A connector plug is held in its cage by two sprung flaps, which rest behind shoulders at x 18.6 on the plug's sides (x runs toward the tip from the cage face, z up from the belly). This part must push both flaps out flush with the sides, at y ±9.175, when a plastic handle behind x -19 is pulled back 2.5 mm with up to 30 N. It runs in side channels 0.6 deep, z 1.45 to 6.95; from x 9.5 they are 1.55 deep, and between z 3 and 5.4 they go on to x 20.8. Behind x -16.1 it may cross over the plug between z 10.65 and 11.3. Two springs, 1.5 across, with axes at y ±7.65 and z 6.65, push it forward at x -2.6 with 7.5 N together; stops in the shell stand 2.5 mm behind that point, 1.5 long and down to z 5.95 in the channels. Beside the springs the channels open inward to y ±6.55, from x -11.65 to -0.55. We need 100,000 a year.

A channel 0.6 deep calls for sheet metal. I take 0.4 mm stainless steel 304, formed in a progressive die, with bend radii of one thickness.

The part is a U. Two arms, 5.3 high, run forward in the channels and dip inward by 1.05 to make room for the ends of the flaps. Beyond the dip each arm narrows to a tip 2.2 high, which ramps out by 1.1 over 2.35 of length, so a 2.5 mm pull takes the flap the whole way.

At each spring a lug is turned inward from the arm's top edge, with a peg 1 mm long to centre the coil. Reliefs on both sides free the bend, and the rear one leaves room for the shell's stop. There the arm is 4.25 high: 15 N / (4.25 x 0.4) = 9 MPa of tension. The pull comes in at the yoke, 7.4 above the middle of this strip, and so bends it too, by up to 15 x 7.4 / (0.4 x 4.25² / 6) = 92 MPa, which makes 101. The neck that joins arm and yoke is 2.8 long and bends under a lever of 4.2: 15 x 4.2 / (0.4 x 2.8² / 6) = 121 MPa. Annealed 304 yields at about 205 MPa, so both hold.

The yoke crosses over the plug and runs on rearward as a channel. Two 1.5 mm holes let the handle's plastic key into it.

CAD program (CadQuery, mm):

```python
"""QSFP slider."""

import cadquery as cq

FIT, RUN = 0.05, 0.15  # play a side, of seats and of slides
STROKE = 2.5
Q_W = 18.35
Q_L = 52.4
Q_STOP = 48.2
Q_SHOULDER = Q_STOP - 29.6
ARM_LOW, ARM_HIGH, TIP_HIGH, TIP_L = 1.45, 6.95, 5.4, 2.2
Q_TOP = 11.3
Q_SEAM = 3
SLIDER_T, SLIDER_R, SLIDER_REAR, YOKE_X = 0.4, 0.4, -19, -16.2
Q_RECESS = SLIDER_T + 2 * FIT
ARM_Y, YOKE_Z = Q_W / 2 - Q_RECESS / 2, Q_TOP - Q_RECESS / 2
ARM_BOTTOM, ARM_TOP, TIP_BOTTOM, TIP_TOP = ARM_LOW + 2 * FIT, ARM_HIGH - 2 * FIT, Q_SEAM + 2 * FIT, TIP_HIGH - 2 * FIT
DIP_START, DIP_X, DIP, TIP_Y = 12.5, 18.3, 1.05, 9  # the dip lies under the end of the cage's flap, which then bites 0.7 of the shoulder
ARM_END = DIP_X - SLIDER_T  # the arm narrows to its tip clear of the bend
ARM_PATH = [(SLIDER_REAR, ARM_Y), (DIP_START, ARM_Y), (DIP_X, ARM_Y - DIP), (Q_SHOULDER + TIP_L - RUN, TIP_Y)]
LUG_X, LUG_L, LUG_Y, LUG_RELIEF, LUG_STOP_L, Q_SPRING_Y, PEG_L, PEG_W = -2.6, 2, 6.7, 0.5, 1.5, 7.65, 1, 0.7
LUG_STOP_REAR = LUG_X - STROKE - LUG_STOP_L
LUG_Z, LUG_KNEE = ARM_TOP - SLIDER_T / 2, ARM_TOP - SLIDER_T - SLIDER_R - LUG_RELIEF / 2
TANG_L, TANG_HOLE, TANG_HOLES = 4.5, 1.5, [(-21.3, -3.5), (-21.3, 3.5)]


def block(x0, x1, width, z0, z1, y=0):
    """A block that rises from z0 to z1."""
    return cq.Workplane("XY", origin=((x0 + x1) / 2, y, z0)).rect(x1 - x0, width).extrude(z1 - z0)


def bent(plane, points, thickness, radius, width):
    """A strip of sheet along a middle line."""
    outline = plane
    # Up the left side of the line, then back along the other
    for side, line in enumerate((points, points[::-1])):
        path = [cq.Vector(*point) for point in line]
        ways = [(b - a).normalized() for a, b in zip(path, path[1:])]
        lefts = [cq.Vector(-way.y, way.x) * (thickness / 2) for way in ways]
        start, end = path[0] + lefts[0], path[-1] + lefts[-1]
        outline = outline.lineTo(start.x, start.y) if side else outline.moveTo(start.x, start.y)
        for corner, way, onward, left in zip(path[1:-1], ways, ways[1:], lefts):
            turn = way.cross(onward).z / (1 + way.dot(onward))  # tangent of half the bend, positive to the left
            knee = corner + left - way * (turn * thickness / 2)
            reach = abs(turn) * (radius if turn > 0 else radius + thickness)
            a, b = knee - way * reach, knee + onward * reach
            outline = outline.lineTo(a.x, a.y).tangentArcPoint((b.x, b.y), relative=False)
        outline = outline.lineTo(end.x, end.y)
    return outline.close().extrude(width)


# One arm: it dips behind the shoulder for the cage's flap, and its narrow tip ramps out again
part = (
    bent(cq.Workplane("XY", origin=(0, 0, ARM_BOTTOM)), ARM_PATH, SLIDER_T, SLIDER_R, ARM_TOP - ARM_BOTTOM)
    .cut(block(ARM_END, Q_L, Q_W + 1, ARM_BOTTOM, TIP_BOTTOM))
    .cut(block(ARM_END, Q_L, Q_W + 1, TIP_TOP, ARM_TOP))
)

# Spring lug between two reliefs, of which the rear one spans the shell's stop; its peg centres the spring
lug = bent(
    cq.Workplane("YZ", origin=(LUG_X, 0, 0)),
    [(ARM_Y, LUG_KNEE), (ARM_Y, LUG_Z), (LUG_Y, LUG_Z)],
    SLIDER_T, SLIDER_R, LUG_L,
)
peg = (
    block(LUG_X - PEG_L, LUG_X + 1, PEG_W, ARM_TOP - SLIDER_T, ARM_TOP, y=Q_SPRING_Y)
    .edges("|Z")
    .fillet(SLIDER_T / 2)
)
part = (
    part.cut(block(LUG_STOP_REAR - LUG_RELIEF, LUG_X + LUG_L + LUG_RELIEF, Q_W + 1, LUG_KNEE, ARM_TOP))
    .union(lug)
    .union(peg)
)

# Half the yoke, which runs on into the handle as a channel, keyed by two holes
yoke = bent(
    cq.Workplane("YZ", origin=(SLIDER_REAR - TANG_L, 0, 0)),
    [(ARM_Y, ARM_TOP), (ARM_Y, YOKE_Z), (0, YOKE_Z)],
    SLIDER_T, SLIDER_R, YOKE_X - SLIDER_REAR + TANG_L,
)
part = part.union(yoke)
part = part.union(part.mirror("XZ"))
part = part.cut(cq.Workplane("XY").pushPoints(TANG_HOLES).circle(TANG_HOLE / 2).extrude(Q_TOP + 1))

result = part
```
